The driven rear wheels of a small toy car need an axle that a child threads through the body and pushes gear, bushes and wheels onto by hand. Measured from the car's centreline, it turns dry in two round holes, 4.84 mm across and 6.2 mm long, centred at 28 mm on either side; a gear sits at 10 mm on one side, bushes at 36, 44 and 52 mm and wheel hubs at 60 mm on both, each 7.8 mm wide with a cross-shaped bore 4.64 mm across and arms of 1.74 mm. At worst a leaning hand puts 11.5 N on one wheel, or the stalled motor 71 N mm on the gear with one wheel held; nothing may stand out beyond the hubs, use is indoors, and 100,000 are needed a year.

Bending decides the material. The wheel's load acts 29 mm outside the edge of the bearing, so the moment is 11.5 x 29 = 334 N mm. The cross section has a modulus of about 6.7 mm³, which gives 50 MPa. ABS yields at about 45 MPa; acetal stands about 65 and runs dry in the holes. Torsion adds little: 71 x 1.8 / 15 mm⁴ is about 9 MPa.

The section is 4.7 mm across with 1.8 mm arms. That is 0.06 mm over the bores, so gear and wheels grip and take torque through the arms, and 0.14 mm under the round holes, so the axle turns freely.

It is 127.8 mm long, which ends it flush with the hubs' outer faces. Both ends have a 0.5 mm chamfer to start the tight bores. The section is the same all along, so the axle can be injection moulded in a plain two-plate mould and goes in either way round.

The model, in FreeCAD:

```python
"""Axle 16."""

import FreeCAD as App
import Part
from FreeCAD import Vector

PITCH = 8
GAP = 0.2  # between neighbours
AXLE, ARM = 4.7, 1.8


def cross(half):
    """Two crossed bars along z, from -half to half."""
    a = Part.makeBox(PITCH, ARM, 2 * half, Vector(-PITCH / 2, -ARM / 2, -half))
    b = Part.makeBox(ARM, PITCH, 2 * half, Vector(-ARM / 2, -PITCH / 2, -half))
    return a.fuse(b).removeSplitter()


def rod(half):
    """A round rod along z with chamfered ends."""
    solid = Part.makeCylinder(AXLE / 2, 2 * half, Vector(0, 0, -half))
    rims = [e for e in solid.Edges if isinstance(e.Curve, Part.Circle)]
    solid = solid.makeChamfer(0.5, rims)
    # keep the seam between the arms
    return solid.rotated(Vector(0, 0, 0), Vector(0, 0, 1), 45)


studs = 16

half = (studs * PITCH - GAP) / 2

result = cross(half).common(rod(half)).removeSplitter()
Part.show(result)
```
